Panel for the tail of a transport robot: it holds everything that people and the charging dock reach from behind. 200 a year, dry indoors.

Datum: centre line, top of the steel floor plate, panel's outer face; y left, z up. Behind an opening in the covers, 290 wide and up to z = 72, it carries:

- battery switch, 22 mm barrel, (118, 37)
- charging socket, M20, (−118, 37)
- dock receiver, M12, (−42, 25)
- two sonars, each with two 10 mm cans 38 apart, middles (±68, 54)
- plastic contact block, M4 fixings (±21, 37); its four live studs, up to 8.3 across, at y ±12, z 20 and 54, need 4 mm of air

A cover support stands on the outer face above the opening and is fixed with an M4 screw at (0, 83). Frame rails begin 27 mm inboard. A plug may be pulled with 50 N.

All these units want one flat wall with round holes, so it is 2 mm steel sheet with a single bend. The upright is 320 wide and 92 high. It overlaps the covers' opening by 15 mm at each side and 20 above, and that upper strip takes the cover support's screw.

The foot turns inboard and ends at 24, short of the rails. Three M5 screws hold it, at y = 0 and ±150. The outer ones stand near the switch and the socket, where hands pull: 50 N at 37 mm makes about 28 MPa if only 100 mm of the bend works.

Holes are 0.2 to 0.4 larger than the barrels and cans. Round the live studs they are 18 mm, which leaves nearly 5 mm of air. The laser cuts them all with the outline, and powder coat protects the steel. A coat 0.06 to 0.1 thick takes 0.12 to 0.2 off a hole's diameter, at worst all the play of the charging socket and the dock receiver, so those two holes are plugged while the panel is coated.

The part in CadQuery (millimetres):

```python
"""Rear panel."""

import cadquery as cq

CLEAR = {3: 3.4, 4: 4.5, 5: 5.5, 6: 6.6}  # clearance holes
SKIRT_Z = 85
SONAR_PITCH = 38
SONAR_HOLE = 10.4
TAIL_SCREW_ZS = (174, 259, 344)
BASE_T = 6
BASE_TOP = SKIRT_Z + BASE_T
PANEL_W = 320
PANEL_H = 92
PANEL_T = 2
PANEL_FOOT = 24
PANEL_SCREWS = (-150, 0, 150)
PANEL_MID = 37  # switch, socket and contacts, above the base plate
ISOLATOR_Y, ISOLATOR_HOLE, CHARGE_Y, CHARGE_HOLE = 118, 22.3, -118, 20.2
REAR_SONARS, RECEIVER_AT, RECEIVER_HOLE = [(j * 68, 17) for j in (1, -1)], (-42, -12), 12.2  # y, and height over PANEL_MID
BLOCK_SCREW_Y = 21
CONTACT_PITCH = 34
CONTACT_STUDS = 24
TERMINALS, CONTACT_SCREWS = [[(i * j * CONTACT_STUDS / 2, j * CONTACT_PITCH / 2) for j in (1, -1)] for i in (-1, 1)]
LIVE_HOLE = 18


def pair(pitch, at):
    """Two holes, that far apart along the first coordinate."""
    return [(at[0] + i * pitch / 2, at[1]) for i in (-1, 1)]


def folded(width, height, thickness, radius):
    """Section of a sheet bent into an L; radius is the inner one."""
    outer = radius + thickness
    return (
        cq.Workplane("XZ")
        .moveTo(0, height)
        .lineTo(0, outer)
        .tangentArcPoint((outer, 0), relative=False)
        .lineTo(width, 0)
        .lineTo(width, thickness)
        .lineTo(outer, thickness)
        .tangentArcPoint((thickness, outer), relative=False)
        .lineTo(thickness, height)
        .close()
    )


panel = folded(PANEL_FOOT, PANEL_H, PANEL_T, PANEL_T).extrude(PANEL_W / 2, both=True)
panel = (
    panel.copyWorkplane(cq.Workplane("XY", origin=(0, 0, PANEL_T)))
    .pushPoints([(PANEL_FOOT - 9, y) for y in PANEL_SCREWS])
    .hole(CLEAR[5], PANEL_T)
)

holes = [
    (ISOLATOR_HOLE, [(ISOLATOR_Y, 0)]),
    (CHARGE_HOLE, [(CHARGE_Y, 0)]),
    (RECEIVER_HOLE, [RECEIVER_AT]),
    (CLEAR[4], pair(2 * BLOCK_SCREW_Y, (0, 0)) + [(0, TAIL_SCREW_ZS[0] - BASE_TOP - PANEL_MID)]),
    (LIVE_HOLE, TERMINALS + CONTACT_SCREWS),
    (SONAR_HOLE, [spot for at in REAR_SONARS for spot in pair(SONAR_PITCH, at)]),
]
for d, spots in holes:
    panel = (
        panel.copyWorkplane(cq.Workplane("YZ", origin=(PANEL_T, 0, PANEL_MID)))
        .pushPoints(spots)
        .hole(d, PANEL_T)
    )

result = panel
```
